This wheel drives a 0.72 kg inspection drone through pipes. Its inner face is z 0 and z runs outward.

A steel hub, 9 mm across, must sit in it from z 1.4 to 5.1. The hub has a radial M2 thread at z 3.25, and the 6 mm set screw has to be put in from the tread side before the tyre goes on. Its outer end finishes at a radius of 7 mm. An 8 mm bush reaches in to z 1.3, and a 3 mm motor shaft to z 5.

The silicone tyre is 32 mm outside and 6 mm wide. It has an inner rib 4.2 mm wide and is stretched onto a 30 mm seat. It must neither creep round nor come off.

Expect 0.12 N m at peak and 126 N across the wheel in a bad landing. The wheel is carried in flight, so keep it light. 40 a year.

Three kidney windows, 4 mm wide, take out mass and leave spokes about 5.5 mm wide. The screw's 2.2 mm hole runs through one of them. If that spoke alone took the landing, it would see 126 / (5.5 x 6 - 3.8) = 4 MPa, which PA12 carries easily.

The rim over a window sets the windows' width, because a landing midway between two spokes bends it. Taken as a straight beam 12 mm long, built in at both ends, it sees 126 x 12 / 8 = 189 N mm. Windows 6 mm wide, on a middle radius of 9.5 mm, would leave only 1.5 mm of rim under the tyre's groove. With a section modulus of 2.7 mm³ at the lips' tips that is 70 MPa, against about 48 MPa for sintered PA12. So the windows are 4 mm wide, on a middle radius of 8.5 mm. That leaves 3.5 mm of rim and brings the stress down to 189 / 11.7 = 16 MPa, for about 0.6 g more.

The hub sits in a 9.2 mm pocket, 5.1 mm deep, with 0.1 mm all round for glue and a 0.9 mm floor outside. The set screw stands 2.4 mm into the spoke and pins the wheel to the hub, so torque doesn't depend on the glue: 120 / 5.8 = 21 N on the pin.

Two lips, 0.9 mm wide and 1 mm high, hold the tyre's rib sideways. Eighteen cross ribs of 0.4 mm on the groove's floor bite into it against creep. Sintering forms groove, ribs and cross hole in one go.

CAD program (CadQuery, mm):

```python
"""Wheel. z runs outward along the axle from the wheel's inner face; y is up."""

import math

import cadquery as cq

CLEAR_M2 = 2.4
WHEEL_D = 32
WHEEL_W = 6
WHEEL_X = 99
TYRE_T = 1
LIP_W, LIP_H, SEAT_RIBS, SEAT_RIB_H = 0.9, 1, 18, 0.4  # the groove that keys the tyre
GEARBOX_X = 94
EYE_GAP = 0.3
LEAD_IN = 0.3
BUSH_LENGTH = 6
HUB_D = 9
HUB_HEAD = 3.7
END_PLAY = 0.1
EYE_X = GEARBOX_X + EYE_GAP
HUB_X = EYE_X + BUSH_LENGTH + END_PLAY
WINDOW_R, WINDOW_W, WINDOW_ARC, WINDOW_FIRST = 8.5, 4, 52, 95  # 3.5 of rim stays under the groove, for a landing between two spokes
N20_SHAFT_D = 3
FLAT_TURN = WINDOW_FIRST + 90  # the shaft's flat and the set screw face the lowest spoke


def polar(r, angle):
    return r * math.cos(math.radians(angle)), r * math.sin(math.radians(angle))


rim, shoulder = WHEEL_D / 2 - TYRE_T, HUB_X - WHEEL_X
wheel = cq.Workplane("XY").circle(rim).circle(N20_SHAFT_D / 2 + 0.1).extrude(WHEEL_W)

inner, outer = WINDOW_R - WINDOW_W / 2, WINDOW_R + WINDOW_W / 2
for k in range(3):
    middle = WINDOW_FIRST + 120 * k
    start, end = middle - WINDOW_ARC / 2, middle + WINDOW_ARC / 2
    window = (
        cq.Workplane("XY")
        .moveTo(*polar(outer, start))
        .threePointArc(polar(outer, middle), polar(outer, end))
        .tangentArcPoint(polar(inner, end), relative=False)
        .threePointArc(polar(inner, middle), polar(inner, start))
        .tangentArcPoint(polar(outer, start), relative=False)
        .close()
        .extrude(WHEEL_W)
    )
    wheel = wheel.cut(window)

# The tyre's rib lies between two lips, and beds over the cross ribs on the groove's floor
groove = (
    cq.Workplane("XY", origin=(0, 0, LIP_W))
    .circle(rim + 1)
    .circle(rim - LIP_H)
    .extrude(WHEEL_W - 2 * LIP_W)
)
ribs = (
    cq.Workplane("XY", origin=(0, 0, LIP_W))
    .polarArray(rim - LIP_H, 0, 360, SEAT_RIBS)
    .rect(2 * SEAT_RIB_H, 1)
    .extrude(WHEEL_W - 2 * LIP_W)
)
wheel = wheel.cut(groove.cut(ribs))

# The hub's head is bonded at the floor of a pocket, into whose mouth the bush reaches
pocket_r = HUB_D / 2 + 0.1
pocket = (
    cq.Workplane("XZ")
    .polyline([
        (0, 0),
        (pocket_r + LEAD_IN, 0),
        (pocket_r, LEAD_IN),
        (pocket_r, shoulder + HUB_HEAD),
        (0, shoulder + HUB_HEAD),
    ])
    .close()
    .revolve(360, (0, 0), (0, 1))
)
wheel = wheel.cut(pocket)

# the M2 set screw goes in through a spoke, and pins the wheel to the hub
screw = (
    cq.Workplane("XZ", origin=(0, 0, shoulder + HUB_HEAD / 2))
    .circle(CLEAR_M2 / 2 - 0.1)
    .extrude(-rim)
    .rotate((0, 0, 0), (0, 0, 1), FLAT_TURN)
)
result = wheel.cut(screw)
```
